This tube carries a robot's wrist and rolls about its own axis. Distances run forward from its rear end. Two tapered roller bearings of 80 mm bore and 20 mm width sit at 0 and 192 mm, and a shim lies ahead of the front one. A 90 mm seal runs at 213 to 225 mm, and the fixed housing ends at 226. At the rear, a gear joins with a 52 mm pilot and eight M6 screws on a 66 mm circle. At the front, the wrist meets a face at 551 mm with a 132 mm pilot, 3 mm long, and six M6 screws on a 120 mm circle. A cast rib on the tube marks zero roll against one on the housing; the six screws lie 42, 90 and 138 degrees to each side of it. A 6 mm dowel on a 116 mm circle, 66 degrees anticlockwise of the rib as seen from the front, clocks the wrist. An 84 mm bearing disc sits inside the front end, and a 28 mm tube turns along the middle. Bending at the front bearing is 210 N m at rest and up to 630 in motion; roll torque peaks at 180 N m. Scale falls on it. 1,500 are wanted yearly.

Stresses are low: 630 N m on the front journal, 80 mm outside and 62 inside, gives 20 MPa. What counts is stiffness, and seats hard enough for bearings and a seal. Ductile iron gives the stiffness and the bearing seats in one piece; aluminium would need steel sleeves. For the seal it is too soft as cast: about 30 HRC at best, where the lip's track wants at least 45. Before it is made, the drawing must call for a pearlitic grade, with the 90 mm track induction hardened to 50 HRC and then ground.

The tube is sand cast lying down, round one core. Ahead of the housing it is 114 mm across, tapering to 104, with walls of about 7 mm. I keep them thin because this weight hangs far out.

Between the two bearing seats the outside drops to 78 mm. Only the short rear seat then has to be pushed through the front bearing, and only the seats need a fine finish. A 148 mm collar stands 2 mm ahead of the housing and keeps falling scale off the seal. The wrist's screws pass through a 140 mm flange from behind, so the wrist comes off without opening it. Seats, pilots and faces are turned from both ends.

The model, in CadQuery:

```python
"""Forearm. Its axis is z, which runs forward; the rear end, from which the brief measures, lies at z = 36."""

import math
import cadquery as cq


def polar(r, angle, about=(0, 0)):
    return about[0] + r * math.cos(math.radians(angle)), about[1] + r * math.sin(math.radians(angle))


def circle_of(count, d, first=0, about=(0, 0)):
    return [polar(d / 2, first + 360 * k / count, about) for k in range(count)]


WIDE_SLIP = 0.1
WIDE_SEAT = 0.03
SHIM = 0.5  # nominal; picked at assembly to preload the two tapered roller bearings
LEAD_IN = 0.5
COARSE = {3: 0.5, 4: 0.7, 5: 0.8, 6: 1, 8: 1.25, 10: 1.5, 12: 1.75, 16: 2, 20: 2.5}
CLEAR = {3: 3.4, 4: 4.5, 5: 5.5, 6: 6.6, 8: 9, 10: 11, 12: 13.5, 16: 18.5}
TAP_RUN_OUT = 2.5  # pitches of drilled hole under a thread
MARK_H = 1.5
ROLL_SCREWS = circle_of(8, 66, 22.5)
WRIST_JOINT, WRIST_PILOT, JOURNAL_R = 587, 132, (80 + WIDE_SEAT) / 2
FOREARM_OUTSIDE = [(JOURNAL_R, 36), (JOURNAL_R, 58), (39, 60), (39, 224), (JOURNAL_R, 226), (JOURNAL_R, 248 + SHIM), (45, 248 + SHIM), (45, 264), (74, 264), (74, 282), (57, 304),
                   (52, 568), (52, 575), (70, 575), (70, WRIST_JOINT), ((WRIST_PILOT - WIDE_SLIP) / 2, WRIST_JOINT), ((WRIST_PILOT - WIDE_SLIP) / 2, 590)]
FOREARM_INSIDE = [(26, 36), (26, 62), (31, 72), (31, 262), (46, 280), (50, 304), (45, 550), (38, 566), (38, 578), (42, 578), (42, 590)]
FOREARM_BLENDS = [((74, 282), 12), ((57, 304), 30)]
FOREARM_MARK = 74, 271, 277  # level, start, end
WRIST_SCREW_ANGLES = (42, 90, 138, 222, 270, 318)
WRIST_SCREWS, WRIST_DOWEL = [polar(60, angle) for angle in WRIST_SCREW_ANGLES], [polar(58, 66)]


def section_of(outside, inside):
    """The closed half section of a turned piece, with a lead-in chamfer on each square edge."""
    corners = [cq.Vector(*p) for p in [*outside, *inside[::-1]]]
    section = []
    for a, b, c in zip(corners[-1:] + corners, corners, corners[1:] + corners[:1]):
        come, go = (b - a).normalized(), (c - b).normalized()
        square = come.cross(go).z > 0.999 and min((b - a).Length, (c - b).Length) > 2.5 * LEAD_IN
        section += [b - come * LEAD_IN, b + go * LEAD_IN] if square else [b]
    return [(p.x, p.y) for p in section]


def holes(level, points, d, depth):
    """Round cutters that rise from the level."""
    return cq.Workplane("XY", origin=(0, 0, level)).pushPoints(points).circle(d / 2).extrude(depth)


section = section_of(FOREARM_OUTSIDE, FOREARM_INSIDE)
profile = cq.Sketch().polygon([*section, section[0]])
for corner, radius in FOREARM_BLENDS:
    profile = profile.reset().vertices(cq.selectors.NearestToPointSelector((*corner, 0))).fillet(radius)
profile.reset()

forearm = cq.Workplane("XZ").placeSketch(profile).revolve(360, (0, 0, 0), (0, 1, 0))

# zero rib
level, start, end = FOREARM_MARK
rib = (
    cq.Workplane("YZ", origin=(level - 2 * MARK_H, 0, 0))
    .center(0, (start + end) / 2)
    .slot2D(end - start + 4, 4, 90)
    .extrude(3 * MARK_H, taper=12)
)
forearm = forearm.union(rib)

# wheel screws, tapped
forearm = forearm.cut(holes(36, ROLL_SCREWS, 6, 14))
forearm = forearm.cut(holes(36, ROLL_SCREWS, 6 - COARSE[6], 14 + TAP_RUN_OUT * COARSE[6]))

# wrist screws and wrist dowel, through the flange
forearm = forearm.cut(holes(590 - 15, WRIST_SCREWS, CLEAR[6], 15))
forearm = forearm.cut(holes(590 - 15, WRIST_DOWEL, 6, 15))

result = forearm
```
